- First gear of the train that swings a small inspection camera.
- Fits a motor shaft of 3 mm with a flat 0.5 mm deep. The shaft ends 9 mm from the motor's face.
- Drives a brass gear of 30 teeth, module 1, 5 mm wide, at 24 mm centre distance. That gear's teeth lie 4 to 9 mm from the motor's face.
- The motor is screwed to a wall whose outer side is 3.5 mm from its face. The cover over the gears is 15.5 mm from that face.
- Torque: 0.3 N m rated; a slip clutch lets go at 0.6 N m. 10 rpm, both ways.
- Dry gas, light grease, opened only for overhaul. 100 a year.

The 24 mm centre distance gives 2 × 24 − 30 = 18 teeth. At the clutch's 0.6 N m the tooth force is 0.6/0.009 = 67 N, about 67 / (5 × 0.31) = 43 MPa at the root, so no hardening is needed. Stainless 303 cuts freely and runs well against brass; being the smaller gear, it meets the mesh more often and should be the harder of the two.

Teeth fill the full 5 mm. A hub with a set screw would stick out past the shaft's end, so the pinion has none. The bore is broached to the shaft's flat, with 0.03 mm of play there, and bonded. Should the bond ever fail, the flat still takes the torque, but nothing then keeps the pinion on the shaft: the cover is 15.5 − 9 = 6.5 mm away, and the pinion is only 5 mm long. So pull at it by hand once the bond has cured, and again at each overhaul.

The model, in build123d:

```python
"""Swing pinion. z counts away from the motor, from the pinion's near end, which lies 4 mm from the motor's face."""

import math
from collections import namedtuple
from functools import cache
from build123d import *

def sin(angle):
    return math.sin(math.radians(angle))


def cos(angle):
    return math.cos(math.radians(angle))


def tan(angle):
    return math.tan(math.radians(angle))


def polar(radius, *angles):
    return [(radius * cos(a), radius * sin(a)) for a in angles]


SIDES = (-1, 1)  # left, right
EDGE = 0.4  # lead-in of shafts, seats and pin holes
SEAT_LEAD = (0.75, 30)
SLIP = 0.03  # play at the bore's flat; the shaft's round is as much under 3 mm, which leaves room for the bond
DOWEL_FLOAT = 1  # the slot for the second dowel of a pair is so much longer than wide
PITCH = {2: 0.4, 2.5: 0.45, 3: 0.5, 4: 0.7, 5: 0.8, 6: 1, 8: 1.25, 12: 1.5, 16: 1.5, 20: 1.5}
CLEARANCE = {2: 2.4, 2.5: 2.9, 3: 3.4, 4: 4.5, 5: 5.5, 6: 6.6, 8: 9}
Motor = namedtuple("Motor", "d gearbox can encoder shaft out boss circle screw angles")
FINE_MODULE = 1
MOTOR_FLAT = 0.5
SWING_MOTOR = Motor(16, 20, 27, 8, 3, 9, 6, 11, 2, (0, 180))
SWING_TEETH = (18, 30, 30)
SWING_W = 5


def up(z):
    return Plane.XY.offset(z)


def down(z):
    """Looks down; its y is the piece's y and its x the piece's -x."""
    return Plane((0, 0, z), x_dir=(-1, 0, 0), z_dir=(0, 0, -1))


def tap_drill(screw):
    return round(round((screw - PITCH[screw]) * 20) / 20, 2)


def spots(holes, lift=0):
    return [holes.face.location * Pos(x, y, lift) for x, y in holes.points]


def outline(*corners):
    """A polygon; a third number rounds that corner."""
    with BuildSketch() as flat:
        Polygon(*[c[:2] for c in corners], align=None)
        for x, y, *radius in corners:
            if radius:
                fillet(flat.vertices().sort_by_distance((x, y, 0))[0], radius[0])
    return flat.sketch


def section(*corners):
    """Half a section through a round piece, as (radius, z)."""
    return Plane.XZ * outline(*corners)


def steps(start, *lands, hollow=False):
    """(radius, z) along a stepped shaft or bore, from lands (diameter, end). Outside corners get a lead-in, except at circlip grooves."""
    points, way = [], -1 if hollow else 1
    ends = [start, *[end for _, end in lands]]
    for k, (d, end) in enumerate(lands):
        lead = []
        for n in (k - 1, k + 1):
            inner = 0 <= n < len(lands)
            rise = way * (d - lands[n][0]) / 2 if inner else 9
            groove = 0 < n < len(lands) - 1 and ends[n + 1] - ends[n] < 2 and way * (lands[2 * n - k][0] - lands[n][0]) > 0
            lead.append(EDGE if rise >= 0.9 and not groove and end - ends[k] > 3 * EDGE else 0)
        points += [(d / 2 - way * lead[0], ends[k])] * bool(lead[0]) + [(d / 2, ends[k] + lead[0]), (d / 2, end - lead[1])] + [(d / 2 - way * lead[1], end)] * bool(lead[1])
    return points


Turned = namedtuple("Turned", "outside inside", defaults=[()])


def turned(profile):
    inside = profile.inside or [(0, profile.outside[0][1]), (0, profile.outside[-1][1])]
    return section(*profile.outside, *reversed(inside))


@cache
def hole_shape(kind, d, depth, through):
    if kind == "slotted":
        with BuildPart() as slot:
            extrude(oblong(d + DOWEL_FLOAT, d), -depth)
            extrude(down(0) * oblong(d + DOWEL_FLOAT + 2 * EDGE, d + 2 * EDGE), EDGE, taper=45)
        return slot.part
    r = d / 2
    if kind == "tapped" and not through:
        core, floor = tap_drill(d) / 2, depth + 2 * PITCH[d]
        wall = [(r, 0), (r, -depth), (core, -depth), (core, -floor), (0, -floor - 0.364 * core)]
    elif kind == "sunk":
        head, r = 1.12 * d, CLEARANCE[d] / 2
        wall = [(head, 0), (r, r - head), (r, -depth), (0, -depth)]
    elif kind == "reamed" and not through:
        wall = [(r + EDGE, 0), (r, -EDGE), (r, -depth), (r - 0.1, -depth), (r - 0.1, -depth - 0.6), (0, -depth - 0.6 - 0.364 * (r - 0.1))]
    elif kind in ("reamed", "bored"):
        wall = [(r + EDGE, 0), (r, -EDGE), (r, -depth), (0, -depth)]
    elif kind == "seat":
        wall = [(r + SEAT_LEAD[0] * tan(SEAT_LEAD[1]), 0), (r, -SEAT_LEAD[0]), (r, -depth), (0, -depth)]
    else:
        wall = [(r, 0), (r, -depth), (0, -depth)]
    with BuildPart() as hole:
        revolve(section((0, 0), *wall), Axis.Z)
    return hole.part


def drill(patterns):
    """Cuts named hole patterns into the piece that is being built."""
    for holes in patterns.values():
        shape = hole_shape(holes.kind, holes.d, holes.depth, holes.through)
        with Locations(*spots(holes)):
            add(shape, mode=Mode.SUBTRACT)


def cut(sketch, depth):
    extrude(sketch, -depth, mode=Mode.SUBTRACT)


def oblong(length, width, at=(0, 0)):
    with BuildSketch() as flat:
        with Locations(at):
            SlotOverall(length, width)
    return flat.sketch


def tooth_gap(module, count):
    """The gap that follows a tooth on +x: involute flanks, 20 degrees."""
    pitch, base = module * count / 2, module * count / 2 * cos(20)
    root, tip, middle = pitch - 1.25 * module, pitch + 1.25 * module, 180 / count
    unwound = lambda r: math.sqrt((r / base) ** 2 - 1) - math.acos(base / r)
    half = lambda r: middle - math.degrees((math.pi * module / 2 - backlash(module)) / (2 * pitch) + unwound(pitch) - unwound(max(r, base)))
    at = lambda r, s: polar(r, middle + s * half(r))[0]
    foot = max(root, base)
    with BuildSketch() as flat:
        with BuildLine():
            for s in SIDES:
                ThreePointArc(*[at(r, s) for r in (foot, (foot + tip) / 2, tip)])
            Polyline(at(foot, -1), *[at(root, s) for s in SIDES if foot > root], at(foot, 1))
            Line(at(tip, -1), at(tip, 1))
        make_face()
    return flat.sketch


def backlash(module):
    return 0.08 * module


def tip_d(module, count):
    return module * (count + 2)


def hob(module, count, start, width):
    """Cuts the gaps between the teeth into the blank that is being built."""
    gap = up(start + width) * tooth_gap(module, count)
    cut([(Rot(0, 0, 360 * k / count) * gap).face() for k in range(count)], width)


def broach(d, key, start, end):
    cut(up(end) * outline((0, -key.width / 2), (d / 2 + key.in_hub, -key.width / 2), (d / 2 + key.in_hub, key.width / 2), (0, key.width / 2)), end - start)


Gear = namedtuple("Gear", "module teeth start width blank key", defaults=[None])


def make_gear(wheel, holes=None):
    with BuildPart() as piece:
        revolve(turned(wheel.blank), Axis.Z)
        hob(wheel.module, wheel.teeth, wheel.start, wheel.width)
        if wheel.key:
            broach(2 * min(r for r, _ in wheel.blank.inside), wheel.key, 0, wheel.blank.inside[-1][1])
        drill(holes or {})
    return piece.part


SWING_PINION = Gear(FINE_MODULE, SWING_TEETH[0], 0, SWING_W, Turned(steps(0, (tip_d(FINE_MODULE, SWING_TEETH[0]), SWING_W))))


def d_bore():
    """Takes the swing motor's shaft by its flat."""
    with BuildSketch() as flat:
        Circle(SWING_MOTOR.shaft / 2)
        split(bisect_by=Plane.YZ.offset(SWING_MOTOR.shaft / 2 - MOTOR_FLAT + SLIP), keep=Keep.BOTTOM)
    return flat.sketch


with BuildPart() as pinion:
    add(make_gear(SWING_PINION))
    cut(up(SWING_W) * d_bore(), SWING_W)

result = pinion.part
```
